- Holds one end of a foam bumper ahead of the nose of a 10.5 kg field rover; a second one holds the other end.
- Datum: the upper of two M4 threads in the hull's flat side. The lower thread is 26 mm straight below.
- Bumper: a 20 mm bar inside 64 mm foam, with an M5 thread in the bar's end. Its axis lies 48 mm forward of the datum and 16 mm up, square to the hull's side. The bar's end is flush with that side.
- Keep clear: a sensor's foot overhangs the side from 11 mm ahead of the datum rearward, starting 20 mm above it.
- Load: bumping a post at 0.42 m/s, taken as 100 N rearward on this end of the bar.
- Wet soil and leaves. Six a year.

Bar end and hull side lie in one plane, so the bracket can be a flat plate that laps both. Flat also means that the same piece serves left and right. It is laser-cut from 3 mm 5052-H32 and tumbled to take off the edges; the alloy stands the wet without paint.

Two 4.5 mm holes match the hull's threads and one of 5.5 mm takes the screw into the bar. The bar's axis is 29 mm above the middle of the hull screws, so 100 N makes 2.9 N m, or 112 N on each screw across their 26 mm spacing; with its half of the push, the upper one takes 162 N. That is little for M4.

The top edge slopes down toward the rear and passes about 4 mm under the sensor's foot. The plate stays over 40 mm deep just ahead of the hull screws, so bending in its own plane is negligible. All corners are rounded to 8 mm.

CAD program (build123d, mm):

```python
"""Bumper bracket. Drawn in the side view: x runs rearward, y up. The datum, the upper hull thread, is at (-207, 108)."""

from build123d import *

CLEAR = {2.5: 2.9, 3: 3.4, 4: 4.5, 5: 5.5}  # clearance holes
STRIP = 3
BUMPER_Y = -255
BUMPER_Z = 124
BRACKET_SCREWS = [(-207, 108), (-207, 82)]
CUT = Mode.SUBTRACT


def outline(plane, points, radius=0):
    with BuildSketch(plane) as sketch:
        area = sum(a[0] * b[1] - b[0] * a[1] for a, b in zip(points, points[1:] + points[:1]))
        Polygon(*(points if area > 0 else points[::-1]), align=None)
        if radius:
            fillet(sketch.vertices(), radius)
    return sketch.sketch


def rounds(plane, points, d, start, end, mode=Mode.ADD):
    with BuildSketch(plane.offset(start)) as sketch:
        with Locations(*points):
            Circle(d / 2)
    extrude(sketch.sketch, end - start, mode=mode)


def drill(plane, points, d, start, end):
    rounds(plane, points, d, start, end, CUT)


(y0, z0), (y1, z1) = BRACKET_SCREWS
with BuildPart() as bracket:
    extrude(outline(Plane.XY, [(BUMPER_Y - 14, BUMPER_Z + 19), (BUMPER_Y - 14, BUMPER_Z - 10), (y1 - 6, z1 - 9), (y1 + 9, z1 - 9), (y0 + 9, z0 + 8)], 8), STRIP)
    drill(Plane.XY, BRACKET_SCREWS, CLEAR[4], 0, STRIP)
    drill(Plane.XY, [(BUMPER_Y, BUMPER_Z)], CLEAR[5], 0, STRIP)

result = bracket.part
```
